Design a smooth idler pulley, 65 mm across, for the back of a 17.8 mm wide belt. It turns at up to 12,000 rev/min under 500 N, at -40 to 120 °C with splash. We make 100,000 a year.

Measure from its middle plane, which is also that of the belt and of the bearing. The bearing's outer ring is 40 mm across and 12 mm wide, and the pulley must never walk off it. Behind, a bolt head comes within 11.5 mm of the middle plane and the arm's flat front within 12.5 mm. In front, a fixed splash shield has a skirt of 45.9 mm inside and 47.5 mm outside diameter, which begins 9.2 mm from the middle plane; its underside is at 11.6 mm. The pulley's hub should run inside that skirt. The belt should centre itself without flanges.

Moulding PA6-GF30 round the bearing makes pulley and fit in one shot. Lips 1.5 mm thick close over both faces of the outer ring, so the pulley cannot walk off.

The face is 22 mm wide, 2.1 mm more than the belt on each side and 0.5 mm clear of the bolt head. It falls by 0.1 mm in radius from the middle to each edge, a slight crown that centres the belt; the mould also parts there.

Rim and hub are joined by a 1.8 mm web in the middle plane and 32 ribs on both sides. The ribs are 1 mm at their edges, thinner than the 1.5 mm rim, so that they leave little sink in the belt's face, and close enough to hold the rim round between them.

The hub ends 1 mm short of the rim in front. That puts it 0.8 mm inside the shield's skirt, with about 0.9 mm all round and 1.6 mm to the shield's underside.

The part in FreeCAD (millimetres):

```python
"""Pulley. Drawn about its middle plane; hub and lips close round the bearing's outer ring, and pockets from both sides leave the ribs and the web."""

import math
import FreeCAD as App
import Part
from FreeCAD import Vector

PULLEY_D = 65
PULLEY_W = 22
RIM_T, WEB_T, RIBS, RIB_BLEND = 1.5, 1.8, 32, 0.8
RIB_T = 1  # thick enough to fill
FACE_DRAFT = 0.55  # from the middle of the belt's face to both edges: a crown of 0.1
PULLEY_HUB_D, RETAIN = 45, 1.5  # hub, and its lips over the outer ring
HUB_SHORT = 1  # the hub is as wide as the rim, but for so much in front, where it runs inside the shield's skirt
BEARING_D = 40
BEARING_W = 12

ORIGIN, Z_AXIS = Vector(0, 0, 0), Vector(0, 0, 1)


def tan(degrees):
    return math.tan(math.radians(degrees))


def polar(r, degrees, z=0):
    return Vector(r * math.cos(math.radians(degrees)), r * math.sin(math.radians(degrees)), z)


def turned(*corners):
    """A body of revolution about z, from corners (r, z) or (r, z, radius)."""
    points = [Vector(c[0], 0, c[1]) for c in corners]
    bends = []
    for i, c in enumerate(corners):
        point = points[i]
        if len(c) > 2:
            back = (points[i - 1] - point).normalize()
            ahead = (points[(i + 1) % len(points)] - point).normalize()
            angle = back.getAngle(ahead) / 2
            reach = c[2] / math.tan(angle)
            middle = point + (back + ahead).normalize() * (c[2] / math.sin(angle) - c[2])
            bends.append((point + back * reach, middle, point + ahead * reach))
        else:
            bends.append((point,))
    edges = []
    for i, bend in enumerate(bends):
        if len(bend) > 1:
            edges.append(Part.Arc(*bend).toShape())
        edges.append(Part.LineSegment(bend[-1], bends[(i + 1) % len(bends)][0]).toShape())
    return Part.Face(Part.Wire(edges)).revolve(ORIGIN, Z_AXIS, 360)


def pocket_outline(z, inset):
    """Outline of a pocket between two ribs at height z, with its walls moved in by inset."""
    pitch = 360 / RIBS
    r_in, r_out = hub + RIB_BLEND, rim - RIM_T - RIB_BLEND  # centres of the blends
    a_in, a_out = [math.degrees(math.asin((RIB_T / 2 + RIB_BLEND) / r)) for r in (r_in, r_out)]
    blends = []
    for r, angle, start, end in (
        (r_in, a_in, a_in - 180, -90),
        (r_out, a_out, -90, a_out),
        (r_out, pitch - a_out, pitch - a_out, pitch + 90),
        (r_in, pitch - a_in, pitch + 90, pitch - a_in + 180),
    ):
        centre = polar(r, angle, z)
        blends.append([centre + polar(RIB_BLEND - inset, a) for a in (start, (start + end) / 2, end)])
    b1, b2, b3, b4 = blends
    curves = [
        Part.Arc(*b1),
        Part.LineSegment(b1[2], b2[0]),
        Part.Arc(*b2),
        Part.Arc(b2[2], polar(rim - RIM_T - inset, pitch / 2, z), b3[0]),
        Part.Arc(*b3),
        Part.LineSegment(b3[2], b4[0]),
        Part.Arc(*b4),
        Part.Arc(b4[2], polar(hub + inset, pitch / 2, z), b1[0]),
    ]
    return Part.Wire([c.toShape() for c in curves])


half, rim, hub, ring, lip = PULLEY_W / 2, PULLEY_D / 2, PULLEY_HUB_D / 2, BEARING_D / 2, BEARING_W / 2 + RETAIN
crest = [(rim - half * tan(FACE_DRAFT), half, 0.4), (rim - RIM_T + 0.1, half), (rim - 6, half - 1.3, 10), (hub - 0.2, lip - 1.2)]
seat = [(ring + 0.2, lip, 0.5), (ring - RETAIN, lip), (ring - RETAIN, BEARING_W / 2), (ring, BEARING_W / 2)]
front, rear = [[*crest, (hub - 0.5, end), (ring + 0.3, end), *seat] for end in (half - HUB_SHORT, half)]

depth = half - WEB_T / 2
pocket = Part.makeLoft([pocket_outline(-half, 0), pocket_outline(-half + depth, depth * tan(0.6))], True, True)
floor = max(pocket.Faces, key=lambda f: f.CenterOfMass.z)
pocket = pocket.makeFillet(0.5, floor.Edges)
pockets = [pocket, pocket.mirror(ORIGIN, Z_AXIS)]
all_pockets = [p.rotated(ORIGIN, Z_AXIS, i * 360 / RIBS) for i in range(RIBS) for p in pockets]

pulley = turned((rim, 0), *front, *[(r, -z, *radius) for r, z, *radius in reversed(rear)])
result = pulley.cut(all_pockets)
Part.show(result)
```
